The first hose section of a pool cleaner ends in a coupling that an owner opens with wet hands. Distances run from the coupling's mouth toward the hose, in mm.

- It goes over a rigid spigot of radius 18, 22 long, whose shoulder meets the mouth.
- Two round lugs, 6 across, stand on opposite sides of the spigot at 11 and reach radius 21. They must lock within an eighth of a turn and not work loose under pulsing suction.
- The hose is corrugated EVA: 43 over the ribs, 39 between them, 35 bore, 5 rib pitch. The joint to it is permanent and watertight.
- Pull along the hose: 60 N.
- Suction: up to 0.3 bar.
- Full sun, chlorinated water, dragging over the pool's edge.
- Needed: 40,000 a year.

Moulding the cuff straight over the hose's end saves a clamp and an adhesive. HDPE shrinks onto the last three ribs, 15 mm of hose, and fills the grooves between them, so the hose can't pull out. The hose lies on a mandrel in the injection mould, and two halves form the outside and the slots.

The bore leaves 0.1 to 0.3 mm a side on the spigot. Two bayonet slots take the lugs, which lock after 24°. A rise in each slot overlaps the lug by about 0.4 mm and locks it; the hand force needs testing. Each round lug tapers outward by 3° and the slot's straight edge leans away from it by 1°, so they touch first at the bore, and there the HDPE gives a little. Where it yields at 25 MPa, the 30 N on each lug need 30 / 25 = 1.2 mm². A lug of radius 2.9 finds them in a dent 0.09 mm deep, 2 × √(2 × 2.9 × 0.09) = 1.4 mm wide and 0.09 / tan 4° = 1.3 mm long: about 2/3 × 1.4 × 1.3 = 1.2 mm². Nearly 8 mm of wall lies between the edge and the mouth, so the edge holds.

Round each slot a 19 mm pad thickens the wall that the slot weakens. Toward the hose the cuff swells to about 52 mm, with six scallops about 1.5 mm deep for wet fingers. The whole cuff is 41 mm long.

The model, in FreeCAD:

```python
"""Hose cuff. From its mouth (z = 0) toward the hose, over whose last three ribs it is moulded; the lug on +x goes in at +y and locks at -y, and the one on -x the other way round."""

import math
import FreeCAD as App
import Part
from FreeCAD import Vector

SLEEVE_R = 21
SPIGOT_R = 18
SPIGOT_L = 22
LUG_AT = 11
LOCK_TURN = 24
CUFF_L = 41
HOSE_D = 43
HOSE_ROOT_D = 39
HOSE_BORE = 35
HOSE_PITCH = 5
HOSE_IN = 15
CUFF_R, CUFF_SCALLOPS, CUFF_PAD_R = 26.3, 6, 9.5
O, X, Z = Vector(0, 0, 0), Vector(1, 0, 0), Vector(0, 0, 1)
XZ = App.Rotation(X, 90)
YZ = App.Rotation(Vector(1, 1, 1), 120)


def tan(degrees):
    return math.tan(math.radians(degrees))


def polygon(corners, place):
    """A closed wire through corners (u, v), or (u, v, radius)."""
    points, edges, ends = [Vector(*c[:2]) for c in corners], [], []
    for k, c in enumerate(corners):
        p = points[k]
        if len(c) > 2:
            a, b = (points[k - 1] - p).normalize(), (points[(k + 1) % len(points)] - p).normalize()
            half = a.getAngle(b) / 2
            ends.append((p + a * (c[2] / math.tan(half)), p + (a + b).normalize() * (c[2] / math.sin(half) - c[2]), p + b * (c[2] / math.tan(half))))
        else:
            ends.append((p,))
    for this, following in zip(ends, ends[1:] + ends[:1]):
        if len(this) > 1:
            edges.append(Part.Arc(*this).toShape())
        edges.append(Part.LineSegment(this[-1], following[0]).toShape())
    wire = Part.Wire(edges)
    wire.Placement = place
    return wire


def inset(corners, by):
    """The corners of a polygon whose sides have moved inward."""
    points = [Vector(*c[:2]) for c in corners]
    hand = math.copysign(1, sum(a.cross(b).z for a, b in zip(points, points[1:] + points[:1])))
    moved = []
    for k, p in enumerate(points):
        a, b = (p - points[k - 1]).normalize(), (points[(k + 1) % len(points)] - p).normalize()
        q = p + Vector(-a.y - b.y, a.x + b.x) * (hand * by / (1 + a.dot(b)))
        moved.append((q.x, q.y, *[max(r - by * math.copysign(1, hand * a.cross(b).z), 0.3) for r in corners[k][2:]]))
    return moved


def tapered(corners, start, end, draft):
    """A prism along x whose sides lean in from start to end by the draft."""
    ends = ((corners, start), (inset(corners, abs(end - start) * tan(draft)), end))
    return Part.makeLoft([polygon(c, App.Placement(X * at, YZ)) for c, at in ends], True, True)


def hose_ribs(count):
    """The hose's outside, as (radius, length)."""
    rib = ((0.08, HOSE_ROOT_D), (0.3, HOSE_D), (0.7, HOSE_D), (0.92, HOSE_ROOT_D))
    return [(HOSE_ROOT_D / 2, 0), *((d / 2, (k + f) * HOSE_PITCH) for k in range(count) for f, d in rib), (HOSE_ROOT_D / 2, count * HOSE_PITCH)]


bore, seat, reach = SPIGOT_R + 0.1, CUFF_L - HOSE_IN, SPIGOT_R * math.sin(math.radians(LOCK_TURN / 2))
ribs = [(r, seat + s) for r, s in hose_ribs(HOSE_IN // HOSE_PITCH)[::-1]]
way = [(reach + 4.2, -1), (reach + 4.2, LUG_AT + 3.3, 3), (-reach - 4.2, LUG_AT + 3.3, 3), (-reach - 4.2, LUG_AT - 3.2, 3), (-reach + 1, LUG_AT - 3.2), (-reach + 2.2, LUG_AT - 2.4), (reach - 3.6, LUG_AT - 3.3), (reach - 3.6, -1)]

# The seams of the cuff and the pads are turned to where the lugs' ways are cut
profile = polygon([(bore + 0.7, 0), (SLEEVE_R + 0.2, 0), (SLEEVE_R + 0.7, 22, 8), (CUFF_R, 30.5, 4), (HOSE_D / 2 + 2.1, CUFF_L - 0.8, 0.8), *ribs, (HOSE_BORE / 2, seat), (bore, SPIGOT_L + 1), (bore + 0.2, 0.7)], App.Placement(O, XZ))
cuff = Part.Face(profile).revolve(O, Z, 360).rotated(O, Z, 5)

scallop = Part.makeSphere(30, Vector(CUFF_R + 28, 0, 34))
cuff = cuff.cut([scallop.rotated(O, Z, k * 360 / CUFF_SCALLOPS) for k in range(CUFF_SCALLOPS)])

pad = Part.makeCone(CUFF_PAD_R, CUFF_PAD_R - 10 * tan(2), 10, Vector(-15, 0, LUG_AT), Vector(-1, 0, 0))
pad = pad.rotated(Vector(0, 0, LUG_AT), X, -25)
pad = pad.common(Part.makeCone(SLEEVE_R + 1.2, SLEEVE_R + 1.2 + 25 * tan(1.3), 25))
pad = pad.cut(Part.makeCylinder(SLEEVE_R - 1, 27, Vector(0, 0, -1)))
cuff = cuff.fuse([pad, pad.rotated(O, Z, 180)]).removeSplitter()

slot = tapered(way, 14, 26, -1)
cuff = cuff.cut([slot, slot.rotated(O, Z, 180)])

result = cuff
Part.show(result)
```
